Design one belt pulley that serves two joints of a robot's forearm. It sits on the hollow input shaft of a strain wave reducer. Measure from the shaft's end face.

- Shaft: 34 mm outside, 21 mm bore, six M3 threads 6 mm deep on a 27.5 mm circle. On the shorter of the two reducers it stands only 4 mm free.
- Belts: HTD 3 mm pitch, 8 and 9 mm wide, 40 teeth on this pulley.
- The belt's middle lies no more than 8 mm beyond the shaft's end.
- In one joint the belt arrives with the motor and must slide on from the free side. It must not creep toward the reducer.
- In one joint a 20 mm cable tube, which doesn't spin with the shaft, passes through the middle.
- Peak 1.4 N m; up to 5000 rpm.
- Quantity: 600 a year for both joints.

With 40 teeth of 3 mm pitch the roots lie at radius 17.44 mm, only 0.44 outside the shaft. The teeth therefore can't overlap it, and start 1.5 mm beyond its end. A 9.5 mm face takes both belts and puts its middle at 6.25 mm.

Behind the teeth a plain collar, 39.6 mm in diameter, does two jobs. It reaches 3 mm back over the shaft and centres the pulley, with 1 mm left to the shorter reducer. It also stands 1.1 mm above the tooth tips and keeps the belt from creeping inward. The other end has no flange, so the belt slides on.

Six M3 screws pass through the 11 mm body. The tooth load is small, 1.4 / 0.0191 = 73 N, so 6061-T6 is strong enough. The blank is turned and drilled, then toothed. A hob would cut into the collar, so the grooves are milled from the free end, along the axis, with a 1.5 mm end mill.

CAD program (CadQuery, mm):

```python
"""Reducer pulley 20."""

import math
import cadquery as cq

LEAD = 0.5
FLANK = 7  # degrees

# HTD 3M teeth
pitch, land, root_r, corner_r, depth, blank = 3, 0.38, 0.9, 0.3, 1.28, 1.1
teeth, recess, face, collar = 40, 3, 9.5, 1.5  # the teeth start collar beyond the input's end
bore, in_d, in_pcd, clear = 21, 34, 27.5, 3.4

tip_r = round(teeth * pitch / (2 * math.pi) - land, 2)
top = collar + face


def polar(r, degrees):
    return r * math.cos(math.radians(degrees)), r * math.sin(math.radians(degrees))


def turned(point, degrees):
    """A point turned about the origin."""
    x, y = point
    c, s = polar(1, degrees)
    return x * c - y * s, x * s + y * c


def half_groove():
    """One side of the groove on x: where root, flank and tip radius end, with the middle of the tip radius."""
    along, across = cq.Vector(*polar(1, FLANK)), cq.Vector(*polar(1, FLANK + 90))
    root = cq.Vector(tip_r - depth + root_r, 0)
    beside = root + across * (root_r + corner_r)
    corner = beside + along * (math.sqrt((tip_r - corner_r) ** 2 - beside.dot(across) ** 2) - beside.dot(along))
    a = root + across * root_r
    b = corner - across * corner_r
    c = corner.normalized() * tip_r
    crest = corner + ((b + c) * 0.5 - corner).normalized() * corner_r
    return [(p.x, p.y) for p in (a, b, crest, c)]


def between_teeth():
    """All that is cut from a round blank to leave the teeth."""
    a, b, crest, c = half_groove()
    a2, b2, crest2, c2 = ((x, -y) for x, y in (a, b, crest, c))
    outline = cq.Workplane("XY", origin=(0, 0, collar)).circle(tip_r + 3).moveTo(*c2)
    for k in range(teeth):
        angle = k * 360 / teeth
        outline = (
            outline
            .threePointArc(turned(crest2, angle), turned(b2, angle))
            .lineTo(*turned(a2, angle))
            .threePointArc(polar(tip_r - depth, angle), turned(a, angle))
            .lineTo(*turned(b, angle))
            .threePointArc(turned(crest, angle), turned(c, angle))
            .threePointArc(polar(tip_r, angle + 180 / teeth), turned(c2, angle + 360 / teeth))
        )
    return outline.close().extrude(face)


# The turned blank; z = 0 lies on the input shaft's end.
r = tip_r + blank
pulley = (
    cq.Workplane("XZ")
    .polyline([
        (bore / 2, 0),
        (in_d / 2, 0),
        (in_d / 2, -recess + 0.3),
        (in_d / 2 + 0.3, -recess),
        (r - LEAD, -recess),
        (r, -recess + LEAD),
        (r, top),
        (bore / 2 + 0.3, top),
        (bore / 2, top - 0.3),
    ])
    .close()
    .revolve(360, (0, 0, 0), (0, 1, 0))
)

# screw holes
pulley = (
    pulley.faces(">Z")
    .workplane(origin=(0, 0, top))
    .polarArray(in_pcd / 2, 0, 360, 6)
    .hole(clear)
)

result = pulley.cut(between_teeth())
```
